A benchtop instrument of up to 8 kg needs a lower housing on four 3 mm feet; it meets a shell 254 x 427 mm with 3 mm walls along a seam 38 mm above the bench, 54 at mid-front and 80 behind. Measured from the middle, front and bench, it carries a chassis at x ±62, y 58, 148, 290 and 385, z 14.5, a shelf at ±102, 374, 135 and the shell's screw bosses at ±96, 52, 155 and ±99, 232, 168; the back wall takes a snap-in mains inlet, whose cut-out is 47.5 x 27.5 mm, at x -45, z 48. Two overflow hoses of 8 mm bore, at x 100, y 99 and 169, must pass 5 mL/s out under the floor, leaked salty buffer must stay below the inlet, the outside is wiped with 70% ethanol, and we need 2,000 a year.

The base has to carry chassis, shelf and shell at set heights and keep a leak away from mains. I mould it in flame-retardant ABS, as mains parts stand in it; at 2,000 a year a mould pays, and gives posts, bosses and spouts in one piece. Walls are 3 mm, with 2 degrees of draft.

Six posts, 17 mm across at the top, are hollow from below. Solid ones would sink and cool slowly, and the screws go up inside them to a 3 mm roof, out of sight. Eight side ribs rise 3 mm past the rim and end 0.4 mm short of the shell's inner faces, so they centre it as it is lowered.

Four 4 mm weep holes drain the floor, 28 mm below the inlet's opening. The hose spouts stand 11 mm above the floor; at 5 mL/s their 6 mm bore sees 5000 / 28 = 180 mm/s.

The model, in CadQuery:

```python
"""Base."""

from math import radians, tan
import cadquery as cq

WALL = 3
DRAFT = 1
BASE_DRAFT = 2
BASE_INSET = 2.6
FLOOR_Z, RIM_Z, REAR_RIM_Z, RIM_RAMP = 3, 38, 80, (240, 322)
NOTCH = [(56, RIM_Z), (42, 54)]
TOP_Y = 240
NOSE_BOW = 700
SIDE_BOW = 2300
BASE_TAIL = 424
TIERS = [  # half width, y of the widest place, nose y, drop, nose radius, tail inset, tail radius
    (116.5, 300, 1.5, 0, 46, 30, 30),
    (121, 270, 14.5, 5, 42, 6, 42),
    (127, 240, 24.5, 11.5, 34, 2, 48)]
POSTS = [(s * x, y, z) for x, y, z in ((96, 52, 155), (99, 232, 168)) for s in (-1, 1)]
POST_D, WEEP_HOLES = 17, [(s * 95, y) for y in (150, 310) for s in (-1, 1)]
RIBS = [(90, RIM_Z), (195, RIM_Z), (345, REAR_RIM_Z), (400, REAR_RIM_Z)]
CHANNELS = {"A": (138, 175.5), "B": (68, 170.5)}  # y of the chamber that each overflow hose comes from; the second number isn't used here
HEAD_BOSS_Z = 23
CHASSIS_Z = 14.5
CHASSIS_SCREWS = [(s * 62, y) for y in (58, 148, 290, 385) for s in (-1, 1)]
SHELF_Z = 135
SHELF_POSTS = [(s * 102, 374, SHELF_Z) for s in (-1, 1)]
BARB_L = 11
SPILL_BORE = 6
SPILL_NECK = 8.2
SPILL_Z = 8
SPILL_X = 100
SPOUTS = [(SPILL_X, y + HEAD_BOSS_Z + SPILL_Z) for y, _ in CHANNELS.values()]
INLET_AT = (-45, 48)
INLET_HOLE = (47.5, 27.5)


def slope(angle):
    return tan(radians(angle))


def both(points):
    """The right half of an outline with its mirror image."""
    return points + [(-p[0], *p[1:]) for p in reversed(points) if p[0]]


def pegs(points, d, start, end, taper=0):
    """Round bosses or holes, d across at their start."""
    end_radius = d / 2 - abs(end - start) * slope(taper)
    peg = (
        cq.Workplane("XZ")
        .polyline([(0, start), (d / 2, start), (end_radius, end), (0, end)])
        .close()
        .revolve()
        .val()
    )
    return cq.Workplane("XY").pushPoints(points).eachpoint(lambda loc: peg.moved(loc))


def under_rim():
    """All that lies below the stepped seam between shell and base."""
    below = (
        cq.Workplane("YZ")
        .polyline([(-80, -80), (520, -80), (520, REAR_RIM_Z), (RIM_RAMP[1], REAR_RIM_Z),
                   (RIM_RAMP[0], RIM_Z), (-80, RIM_Z)])
        .close()
        .extrude(200, both=True)
        .edges("|X")
        .edges(cq.selectors.BoxSelector((-1, RIM_RAMP[0] - 1, RIM_Z - 1), (1, RIM_RAMP[1] + 1, REAR_RIM_Z + 1)))
        .fillet(30)
    )
    notch = (
        cq.Workplane("XZ", origin=(0, 30, 0))
        .polyline(both([(70, 0), (70, RIM_Z), *NOTCH]))
        .close()
        .extrude(110)
        .edges("|Y")
        .edges(cq.selectors.BoxSelector((-60, -100, RIM_Z - 1), (60, 50, 55)))
        .fillet(7)
    )
    return below.union(notch)


def half_width(y, level=2):
    return TIERS[level][0] - (y - TIERS[level][1])**2 / (2 * SIDE_BOW)


def tub(inset):
    """The base's drafted body, which follows the tiers of the shell in plan."""
    back, tail = BASE_INSET + inset, BASE_TAIL - inset
    side = lambda y, level=2: (half_width(y, level) - back, y)
    noses = [t[2] + back for t in TIERS]
    corner = side(noses[0] + side(noses[1], 0)[0]**2 / (2 * NOSE_BOW), 0)
    right = [corner, side(noses[1], 0), side(noses[1], 1), side(noses[2], 1), side(noses[2])]
    left = [(-x, y) for x, y in reversed(right)]
    wire = (
        cq.Workplane("XY")
        .polyline(right)
        .threePointArc(side(TOP_Y), side(tail))
        .lineTo(-side(tail)[0], tail)
        .threePointArc((-side(TOP_Y)[0], TOP_Y), left[0])
        .polyline(left)
        .threePointArc((0, noses[0]), corner)
        .wire()
        .val()
    )
    plan = cq.Face.makeFromWires(wire)
    for points, radius in (([corner, side(noses[1], 1), side(noses[2]), side(tail)], 4.5 - inset),
                           ([side(noses[1], 0), side(noses[2], 1)], 1 + inset)):
        vertices = [cq.Workplane(obj=plan).vertices(cq.selectors.NearestToPointSelector(at)).val()
                    for at in both(points)]
        plan = plan.fillet2D(radius, vertices)
    start, end = FLOOR_Z + inset, REAR_RIM_Z + 10
    bottom = plan.outerWire()
    top = bottom.offset2D((end - start) * slope(BASE_DRAFT), "intersection")[0]
    body = cq.Solid.makeLoft([bottom.moved(cq.Location((0, 0, start))), top.moved(cq.Location((0, 0, end)))])
    return cq.Workplane(obj=body)


def inlet_hole():
    return (
        cq.Workplane("XZ", origin=(INLET_AT[0], BASE_TAIL - 10, INLET_AT[1]))
        .rect(*INLET_HOLE)
        .extrude(BASE_TAIL - 10 - 500)
        .edges("|Y")
        .fillet(1)
    )


base = tub(0).intersect(under_rim()).cut(tub(WALL)).cut(inlet_hole())

for y, rim in RIBS:  # their tips locate the shell
    wall = lambda z: half_width(y) - BASE_INSET - 2 + z * slope(BASE_DRAFT)
    tip = half_width(y) - WALL - 0.4 - (rim - RIM_Z) * slope(DRAFT)
    rib = (
        cq.Workplane("XZ", origin=(0, y, 0))
        .polyline([(wall(5), 5), (wall(rim), rim - 0.5), (tip, rim - 0.5), (tip - 0.3, rim + 3),
                   (tip - 4, rim + 3), (wall(5) - 7, 5)])
        .close()
        .extrude(2, both=True)
        .intersect(cq.Workplane("XY", origin=(0, y, 0)).rect(300, 2.6).extrude(rim + 4, taper=0.5))
    )
    base = base.union(rib).union(rib.mirror("YZ"))

# hollow posts for shell and shelf, bosses for the chassis, and holes that let a leak out
base = base.union(pegs(CHASSIS_SCREWS, 6.5, FLOOR_Z + 1, CHASSIS_Z, taper=DRAFT))
for x, y, z in POSTS + SHELF_POSTS:
    base = base.union(pegs([(x, y)], POST_D, z, FLOOR_Z + 1, taper=-DRAFT))
base = base.cut(pegs(CHASSIS_SCREWS, 2.3, FLOOR_Z + 2.5, CHASSIS_Z))
base = base.cut(pegs(WEEP_HOLES, 4, FLOOR_Z, FLOOR_Z + WALL))
for x, y, z in POSTS + SHELF_POSTS:
    base = base.cut(pegs([(x, y)], POST_D - 5, z - WALL, 0, taper=-DRAFT))
    base = base.cut(pegs([(x, y)], 3.9, z - 5, z))

# spouts that lead the overflow hoses out under the floor
base = base.union(pegs(SPOUTS, SPILL_NECK + 0.6, FLOOR_Z + WALL, FLOOR_Z + WALL + BARB_L, taper=DRAFT))
base = base.cut(pegs(SPOUTS, SPILL_BORE, FLOOR_Z + WALL + BARB_L, 0, taper=-0.5))

result = base
```
